A servo arm has to move a control flap through this link. Take the hole in the arm as datum: it is 1.3 mm wide, through 1.6 mm of nylon, and the arm swings ±45° in a slot 9 mm wide, centred on it. With the arm upright, the link's other end passes through a 1.3 mm cross hole in a swivel 85 mm aft and 3 mm higher, 3.5 mm to one side of the arm's middle, where a screw clamps it and sets the flap's neutral. The slot ends 13 mm ahead of the upright arm's hole; a relief 3 mm wide, 3.5 mm to the other side of the arm's middle, runs on to 16.5 mm. A stalled servo pushes with up to 20 N. The aircraft flies outdoors; 10,000 links are needed each year.

Push decides the diameter. Spring wire of 1.2 mm is the size that runs freely in both holes, and over 85 mm with pinned ends it buckles at π² × 190,000 × 0.102 / 85² = 26 N, against 20. The bend at the arm sets the push 3.5 mm off the wire's line and uses up some of that margin, so a stall needs a test. Stainless 301 needs no plating.

At the arm a Z-bend does the work of a separate clip. The wire steps sideways by 7 mm: two bends of 2.4 mm radius leave 2.2 mm straight, enough for the 1.6 mm arm. Over its outsides the step measures 8.2 mm and passes the 9 mm slot with 0.4 mm on each side. A toe 5 mm long keeps the wire from slipping out. With the 15 mm arm fully forward it reaches 15 × sin 45° + 5 = 15.6 mm ahead, inside the relief's 16.5.

The long leg runs 96 mm, 11 past the middle of the swivel, so the clamp still has wire to grip when the neutral is trimmed. A wire bender forms it in one setting.

The model, in OpenSCAD:

```openscad
// Pushrod. The Z-bend's middle lies on the origin, along x; the rod runs toward +y.

$fn = 96;

SERVO_V = -82;
SERVO_Z = 2;
ARM_LENGTH = 15;
HORN_EYE = [3, 20];
ROD_D = 1.2;
ROD_BEND = 2.4;
ROD_JOG = 7;
ROD_TOE = 5;
ROD_TAIL = 11;
ROD_RISE = HORN_EYE[1] - SERVO_Z - ARM_LENGTH;
ROD_RUN = HORN_EYE[0] - SERVO_V;
ROD_SPAN = norm([ROD_RUN, ROD_RISE]);

eps = 0.01;

// Straight wire along y, from y0 to y1
module wire(x, y0, y1) {
    translate([x, y0, 0])
        rotate([-90, 0, 0])
            cylinder(d = ROD_D, h = y1 - y0);
}

// Quarter bend about the origin, starting at the given angle
module bend(start) {
    rotate([0, 0, start])
        rotate_extrude(angle = 90)
            translate([ROD_BEND, 0])
                circle(d = ROD_D);
}

union() {
    // toe
    wire(-ROD_JOG / 2, -ROD_TOE, -ROD_BEND + eps);
    translate([-ROD_JOG / 2 + ROD_BEND, -ROD_BEND, 0])
        bend(90);

    // jog
    rotate([0, 90, 0])
        cylinder(d = ROD_D, h = ROD_JOG - 2 * ROD_BEND + 2 * eps, center = true);

    // rod
    translate([ROD_JOG / 2 - ROD_BEND, ROD_BEND, 0])
        bend(270);
    wire(ROD_JOG / 2, ROD_BEND - eps, round(ROD_SPAN) + ROD_TAIL);
}
```
